- Links a breaker's handle to the two springs that snap its mechanism over. It swings 36°.
- Datum: the pivot axis.
- Pivot: two 3 mm studs, one in each cheek of a frame. The cheeks are 30.8 mm apart inside.
- Between the lever's sides a toggle must pass, 26.8 mm wide over its pin heads.
- Springs: both hook on one 3 mm hardened pin, 30.5 mm from the pivot, 4.7 mm either side of the middle. Each pulls up to 115 N toward the pivot end.
- The plastic handle sits 36.5 mm from the pivot, has a seat 9.2 mm wide, and is held by a 2.9 mm tapping screw.
- At ON the lever stops against a 3 mm pin, 23 mm up and 7.5 mm beside its centre line.
- Greased, indoors. 2,000 a year.

The toggle has to pass through, so the lever is a fork: two legs and a bridge, folded from 1.5 mm S355. It is 27.4 mm wide inside and 30.4 mm outside, which leaves 0.3 mm to the toggle's pin heads and 0.2 mm to each cheek.

The legs are 12 mm wide where the stop pin meets their edge, and narrow to 9 mm at the bridge to enter the handle's seat. Stress is low: 115 N on a 3 mm stud through 1.5 mm of sheet is 26 MPa.

At 2,000 a year the blank is laser cut, with no die. Folding could leave the two legs' holes out of line, so they are made afterward, through both legs at once. The pivots are drilled to 3.1 mm to turn freely, and the spring pin's seats are reamed to 2.97 mm to grip it. Zinc plating follows.

CAD program (build123d, mm):

```python
"""Handle lever. A fork that carries the handle and the upper ends of the main springs. Only the springs join it to the toggle's knee: once the handle
has taken their line past the hip, the toggle snaps over, however slowly the hand moves."""

from math import acos, atan2, cos, degrees, radians, sin, tan
from build123d import *

CHAMBER_W = 24
LEVER_W = 12
LEVER_TOP_W = 9
KICKER_R = 23
MECH_T = 1.5
MECH_BORE = 3.1
MECH_SEAT = 2.97
LEVER_X = 13.7
SPRING_PIN_R = 30.5
KNOB_SEAT = 36.5


def polar(r, angle):
    return Vector(r * cos(radians(angle)), r * sin(radians(angle)))


def heading(v):
    return degrees(atan2(v.Y, v.X))


def outline(points, plane=Plane.XY):
    """A sketch inside these corners; a third number is a corner's radius."""
    if sum(a[0] * b[1] - a[1] * b[0] for a, b in zip(points, points[1:] + points[:1])) < 0:
        points = points[::-1]
    corners, edges, ends = [Vector(*p[:2]) for p in points], [], []
    for k, (p, given) in enumerate(zip(corners, points)):
        if len(given) < 3:
            ends.append((p, p))
            continue
        u, v = (corners[k - 1] - p).normalized(), (corners[(k + 1) % len(corners)] - p).normalized()
        r, half = given[2], acos(u.dot(v)) / 2
        ends.append((p + u * (r / tan(half)), p + v * (r / tan(half))))
        edges.append(Edge.make_three_point_arc(ends[-1][0], p + (u + v).normalized() * (r / sin(half) - r), ends[-1][1]))
    edges += [Edge.make_line(a[1], b[0]) for a, b in zip(ends, ends[1:] + ends[:1]) if (a[1] - b[0]).length > 1e-6]
    face = Face(Wire(edges))
    return plane * (face if face.normal_at().Z > 0 else -face)


def disc(x, y, d, plane=Plane.XY):
    return plane * Face(Wire.make_circle(d / 2, Plane((x, y, 0))))


def folded(path, t, r, plane=Plane.XY):
    """The section of a sheet t thick whose middle follows the path, with inside radius r at each bend."""
    points = [Vector(*p) for p in path]
    ways = [heading(b - a) for a, b in zip(points, points[1:])]
    sides = {1: [], -1: []}
    for p, before, after in zip(points, ways[:1] + ways, ways + ways[-1:]):
        bend = (after - before + 180) % 360 - 180
        for side, corners in sides.items():
            q = p + polar(t / 2 / cos(radians(bend / 2)), before + bend / 2 + side * 90)
            corners.append((q.X, q.Y, r if bend * side > 0 else r + t) if abs(bend) > 1e-6 else (q.X, q.Y))
    return outline(sides[-1] + sides[1][::-1], plane)


def both_sides(half):
    """A path or outline from its right half."""
    return [(-p[0], *p[1:]) for p in half[::-1]] + list(half)


CUT = Mode.SUBTRACT
LEVER_PATH = both_sides([(LEVER_X + MECH_T / 2, KNOB_SEAT - MECH_T / 2), (LEVER_X + MECH_T / 2, -4)])

with BuildPart() as lever:
    extrude(folded(LEVER_PATH, MECH_T, MECH_T, Plane.XZ), LEVER_W, both=True)
    extrude(outline(both_sides([(4, -4, 3.5), (LEVER_W / 2, 8), (LEVER_W / 2, KICKER_R + 3), (LEVER_TOP_W / 2, SPRING_PIN_R + 2), (LEVER_TOP_W / 2, KNOB_SEAT)]), Plane.YZ),
            CHAMBER_W, both=True, mode=Mode.INTERSECT)
    extrude([disc(0, 0, MECH_BORE, Plane.YZ), disc(0, SPRING_PIN_R, MECH_SEAT, Plane.YZ)], CHAMBER_W, both=True, mode=CUT)
    Hole(1.6)

result = lever.part
```
